A toy robot needs hands that look ready to grip, though they hold nothing.
- Origin: centre of the grip. The forearm lies along +Y.
- The forearm's two halves close round the wrist. Their end wall runs from about Y 10 to Y 13.1, with a 5.4 mm bore that widens to 6.8 mm over its last 1.2 mm, at the inner end, for a 5 x 1 O-ring.
- The hand turns endlessly about Y and holds its position by that ring. It must not pull out.
- On one side a guard of the forearm slopes outward as it comes down: 7.4 mm from the Y axis at Y 8.5, 9.8 mm at Y 5.7, ending at Y 5. The hand turns beneath it.
- A child may lift the 250 g toy by one hand.
- Left and right hands are needed, 200,000 a year in all.

A C-shaped ring reads as a gripping hand and has no thick section of its own: 16.5 mm outside, 12 mm bore, 15.2 mm long, so the wall is 2.25 mm. The gap between the fingers is 4.4 mm, turned 30 degrees off the forearm's line, with round fingertips. At Y 5.7, where the guard is 9.8 mm from the wrist axis, the hand's corners sweep 9.2 mm.

The stem is 5.2 mm across, and an 8 mm flange beyond the end wall keeps it in. Lifting the toy sideways puts 2.5 N about 13 mm from the flange, 33 N mm; the stem's 13.8 mm³ sees 2.4 MPa. A collar 7.4 mm across fills the space between ring and forearm. Stem and collar are solid, over twice as thick as the ring's wall: they set the cooling time and may sink a little, so the gate is at their end, to pack them.

The shape is the same above and below its middle plane. The mould parts there, each half of the bore draws its own way, and a hand turned over serves the other arm. One mould therefore makes all 200,000. Black ABS needs no finish, and the gate is on the flange, inside the forearm.

The model, in OpenSCAD:

```openscad
// Hand.

$fn = 96;

PLAY = 0.2;  // between the forearm's end wall and the flange
WRIST_WALL = 19.2;
GRIP = 32.3;
HAND_D = 16.5;
HAND_BORE = 12;
HAND_L = 15.2;
HAND_GAP = 4.4;
HAND_GAP_ANGLE = 30;
WRIST_D = 5.2;
TIP_R = 2.6;

r = HAND_D / 2;
bore = HAND_BORE / 2;
end = HAND_L / 2;
cuff = GRIP - 22.8;
wall = GRIP - WRIST_WALL + PLAY;

module ring() {
    half = [
        [r, 0], [r - 0.1, end - 0.6], [r - 0.6, end],
        [bore + 0.5, end], [bore + 0.1, end - 0.5], [bore, 0]
    ];
    rotate_extrude()
        polygon(concat(half, [for (i = [len(half) - 2 : -1 : 1]) [half[i][0], -half[i][1]]]));
}

// collar, stem and flange of the wrist
module wrist() {
    rotate([-90, 0, 0])
        rotate_extrude()
            polygon([
                [0, bore + 1], [3.7, bore + 0.5], [3.7, cuff - 0.1],
                [WRIST_D / 2, cuff], [WRIST_D / 2, wall],
                [4, wall + 0.1], [4, wall + 1.3], [0, wall + 1.5]
            ]);
}

// the fingers have round tips
module gap() {
    finger = [[HAND_GAP / 2 + 0.15, end - 0.9], [HAND_GAP / 2 + 4, end + 0.9]];
    half = [
        [finger[1][0], -finger[1][1]], [finger[0][0], -finger[0][1]],
        [HAND_GAP / 2, 0],
        finger[0], finger[1]
    ];
    offset(r = -TIP_R)
        offset(delta = TIP_R)
            polygon(concat(half, [for (i = [len(half) - 1 : -1 : 0]) [-half[i][0], half[i][1]]]));
}

difference() {
    union() {
        ring();
        wrist();
    }
    rotate([0, 0, -HAND_GAP_ANGLE])
        rotate([90, 0, 0])
            translate([0, 0, 3])
                linear_extrude(height = r + 2 - 3)
                    gap();
}
```
